The hood covers the moving deflector at the mouth of a table tennis launcher and keeps fingers off it, while balls leave forward and downward. Distances run ahead of the nip and above the ball line. It hangs under a flat plate at 48.5 mm, which has screw places 16 mm to each side at 70 and 78.5 mm ahead, and 12.5 mm to each side at 90.5 mm. Two bearing bosses hang from the plate on the centre line: 15 mm across at 54 mm ahead, and 12 mm at 68 mm. Inside, a yoke swings; its front corners reach 41 mm to each side at about 102 mm ahead, and its cheeks hang to 29 mm below the line. The deflector's nose rises to 26.5 mm at 114 mm ahead. Wheel guards behind reach to 58 mm. It sees light knocks, indoors, and 2,000 are made each year.

The hood carries no part of the drive, so ABS with a 2.5 mm wall is enough, and it gives a good surface. The swinging yoke, with room for a finger beside it, sets the width. The sides run straight from front to rear at 138 mm outside, and clear the yoke's front corners by about 25 mm at full swing. The hood begins at 60 mm, 2 mm clear of the guards.

Front, rear and underside are open. Balls can leave at any angle, and the mould's core draws straight down without slides. Only a brow, 19 mm high, closes the top of the front. It ties the two sides together and ends at 29.5 mm, 3 mm above the deflector's nose. The sides reach 30 mm below the ball line and so cover the cheeks, except for their rear edges and lower corners.

The hood doesn't keep fingers off from in front or below, nor from behind, where the wheel guards cover only part of the opening and about 38 mm is free beside each cheek. With sides that follow the yoke closely, 88.6 mm outside, a finger fits the 14 mm between cheek and side wall, and the swinging yoke closes that gap to 0.8 mm. At 138 mm outside, the 25 mm left at full swing is enough for a finger, so the yoke doesn't crush it against the wall. The mouth has to stay open for the balls, and a hand can still reach the moving parts through it. So a warning is printed across the brow, in yellow letters 5 mm high: "Switch off before reaching in".

One long notch in the roof, open to the rear, clears both bearing bosses. Four screws hold the hood to the plate, and the two front holes take screws that pass on through the plate.

The part in build123d (millimetres):

```python
"""Hood."""

import math
from build123d import *

def sin(angle):
    return math.sin(math.radians(angle))


def cos(angle):
    return math.cos(math.radians(angle))


def tan(angle):
    return math.tan(math.radians(angle))


WALL = 2.5
DRAFT = 1
FINE_DRAFT = 0.5
SMALL_CLEAR = 3.4
ROOF, HOOD_HALF, HOOD_BROW = 48.5, 69, 29.5  # its sides leave a finger 25 beside the yoke at full swing
HOOD_FRONT, HOOD_REAR = 115, 60
HOOD_EDGE = [(HOOD_FRONT + 1, -1), (103, -30), (69, -28), (63, -20)]  # lower edge of its sides
PAN_Y = 54
PIN_Y = 68
HOOD_SCREWS = [(side * 16, y) for side in (-1, 1) for y in (70, 78.5)]
BRACKET_SCREWS = [(side * 12.5, 90.5) for side in (-1, 1)]
BEARING_BOSS = 15
GUIDE_BOSS = 12
UP = (Align.CENTER, Align.CENTER, Align.MIN)
ADD, CUT, KEEP = Mode.ADD, Mode.SUBTRACT, Mode.INTERSECT


def outline(points, radius=0, inset=0):
    """A closed outline through the points, moved in by inset, with round corners."""
    if sum(a[0] * b[1] - a[1] * b[0] for a, b in zip(points, [*points[1:], points[0]])) < 0:
        points = points[::-1]
    with BuildSketch() as sketch:
        Polygon(*points, align=None)
        if inset:
            offset(amount=-inset, kind=Kind.INTERSECTION)
        if radius:
            fillet(sketch.vertices(), radius)
    return sketch.sketch


def oblong(x0, x1, y0, y1, radius=0, inset=0):
    return outline([(x0, y0), (x1, y0), (x1, y1), (x0, y1)], radius, inset)


def rise(sketch, root, tip, draft=DRAFT, mode=ADD, at=Location()):
    """Extrudes a plan from the height root to the height tip, narrowing by the draft."""
    face = sketch.face()
    face = face if (face.normal_at().Z > 0) == (tip > root) else -face
    add(at * Pos(0, 0, root) * extrude(face, abs(tip - root), taper=draft, mode=Mode.PRIVATE), mode=mode)


def across(sketch, half, mode=ADD, at=Location()):
    """Extrudes a side view (y, z) to both sides."""
    extrude(at * (Plane.YZ * sketch), half, both=True, mode=mode)


def pins(places, d, root, tip, draft=0, mode=ADD, at=Location()):
    """Round bosses or holes along z, d across at their tip and wider toward the root by the draft."""
    high = abs(tip - root)
    for x, y in places:
        with Locations(at * Pos(x, y, root) * Rot(0 if tip > root else 180, 0, 0)):
            if draft:
                Cone(d / 2 + high * tan(draft), d / 2, high, align=UP, mode=mode)
            else:
                Cylinder(d / 2, high, align=UP, mode=mode)


def holes(places, d, start, end, draft=0, at=Location()):
    pins(places, d, start, end, draft, CUT, at)


def hull(*circles):
    """The outline round circles (x, y, radius) that are listed anticlockwise."""
    ends = []
    for (x0, y0, r0), (x1, y1, r1) in zip(circles, [*circles[1:], circles[0]]):
        normal = math.degrees(math.atan2(y1 - y0, x1 - x0) - math.acos((r0 - r1) / math.hypot(x1 - x0, y1 - y0)))
        ends += [(x0 + r0 * cos(normal), y0 + r0 * sin(normal)), (x1 + r1 * cos(normal), y1 + r1 * sin(normal))]
    with BuildSketch() as sketch:
        Polygon(*ends, align=None)
        for x, y, r in circles:
            with Locations((x, y)):
                Circle(r)
    return sketch.sketch


def hood_block(inset=0):
    """The hood before its sides are trimmed; with an inset, the room inside it."""
    low = min(z for _, z in HOOD_EDGE)
    with BuildPart() as block:
        rise(oblong(-HOOD_HALF, HOOD_HALF, HOOD_REAR - 12, HOOD_FRONT + 0.5, 0, inset), low - 1, ROOF - inset, FINE_DRAFT)
    return block.part


def hood_window():
    """The open front, under the brow."""
    with BuildPart() as window:
        rise(oblong(WALL - HOOD_HALF, HOOD_HALF - WALL, HOOD_FRONT - 10, HOOD_FRONT + 10), min(z for _, z in HOOD_EDGE) - 1, HOOD_BROW, FINE_DRAFT)
    return window.part


def hood_side():
    """The sides' view, run across the hood."""
    with BuildPart() as side:
        across(outline([(HOOD_FRONT + 1, ROOF), *HOOD_EDGE, (HOOD_REAR, ROOF)]), HOOD_HALF + 6)
    return side.part


with BuildPart() as hood:
    add(hood_block())
    add(hood_block(WALL), mode=CUT)
    add(hood_side(), mode=KEEP)
    add(hood_window(), mode=CUT)  # the brow above it carries the printed warning
    rise(hull((0, PIN_Y, GUIDE_BOSS / 2 + 0.8), (0, PAN_Y, BEARING_BOSS / 2 + 0.8)), ROOF - WALL, ROOF, 0, CUT)
    holes(HOOD_SCREWS + BRACKET_SCREWS, SMALL_CLEAR, ROOF - WALL, ROOF)

result = hood.part
```
